The user sets an iris diaphragm by pushing this part sideways with a fingertip. Distances run outward from the flat on the turning ring that carries it; that flat is 17.5 mm from the iris axis.

- Turning ring: M1.6 × 0.35 thread from 0.5 to 1.4 mm below the flat. Above it is a relief 1.65 mm across. The flat is 2.4 mm wide.
- Housing: it passes a slot 2.4 mm wide, in a wall that ends 1.0 mm above the flat. The slot's ends stop it.
- Finger: needs at least 6 mm beyond the wall. Nothing may reach more than 12.5 mm above the flat, or more than 4.8 mm below it, where the room in the turning ring ends.
- Worst load: 20 N sideways, 5.6 mm outside the wall, against a stop. The ring is free to turn.
- It is fitted last, from outside, and must be removable.
- Bare hands, ethanol wipes. 5,000 a year.

Fitting from outside through a slot suggests a plain screwed-in rod. I make it of brass C260, cold headed in a closed die, with the thread rolled afterwards.

The rod is 2 mm across and 8.6 mm long, so 7.6 mm stands out of the wall, with a domed tip for the finger. At the stop the rod carries 20 × 5.6 = 112 N mm, or 143 MPa.

The root is the weak place. It sees 20 × 6.6 − 26 × 1.0 = 106 N mm, which would put about 525 MPa in the thread alone. The shoulder must therefore seat on the flat and take about half. That leaves an estimated 240 to 300 MPa, close to yield and to be tested. Removable thread locker keeps it seated.

Rolling lets the thread start 0.35 mm from the shoulder, before the ring's own thread begins. The 1.37 mm neck between has a 0.1 mm fillet. The thread ends 2.6 mm below the shoulder, so it passes right through the ring's thread.

The part in CadQuery (millimetres):

```python
"""Lever. Its shoulder lies at z = 0, with the thread below and the domed tip above."""

import math

import cadquery as cq

LEVER_D = 2
LEVER_L = 8.6
DOME_H = 0.5
DOME_R = (DOME_H + LEVER_D ** 2 / 4 / DOME_H) / 2
THREAD_D, THREAD_PITCH, THREAD_L, THREAD_CHAMFER = 1.6, 0.35, 2.6, 0.2
NECK_D, RUN_OUT, NECK_FILLET = THREAD_D - 0.65 * THREAD_PITCH, THREAD_PITCH, 0.1  # the blank of the rolled thread

dome_mid = math.asin(LEVER_D / 2 / DOME_R) / 2  # angle from the axis to the middle of the dome's arc

result = (
    cq.Workplane("XZ")
    .moveTo(0, -THREAD_L)
    .lineTo(THREAD_D / 2 - THREAD_CHAMFER, -THREAD_L)
    .lineTo(THREAD_D / 2, -THREAD_L + THREAD_CHAMFER)
    .lineTo(THREAD_D / 2, -RUN_OUT)
    .lineTo(NECK_D / 2, -RUN_OUT)
    .lineTo(NECK_D / 2, -NECK_FILLET)
    .tangentArcPoint((NECK_D / 2 + NECK_FILLET, 0), relative=False)
    .lineTo(LEVER_D / 2, 0)
    .lineTo(LEVER_D / 2, LEVER_L - DOME_H)
    .threePointArc(
        (DOME_R * math.sin(dome_mid), LEVER_L - DOME_R + DOME_R * math.cos(dome_mid)),
        (0, LEVER_L),
    )
    .close()
    .revolve(360, (0, 0), (0, 1))
)
```
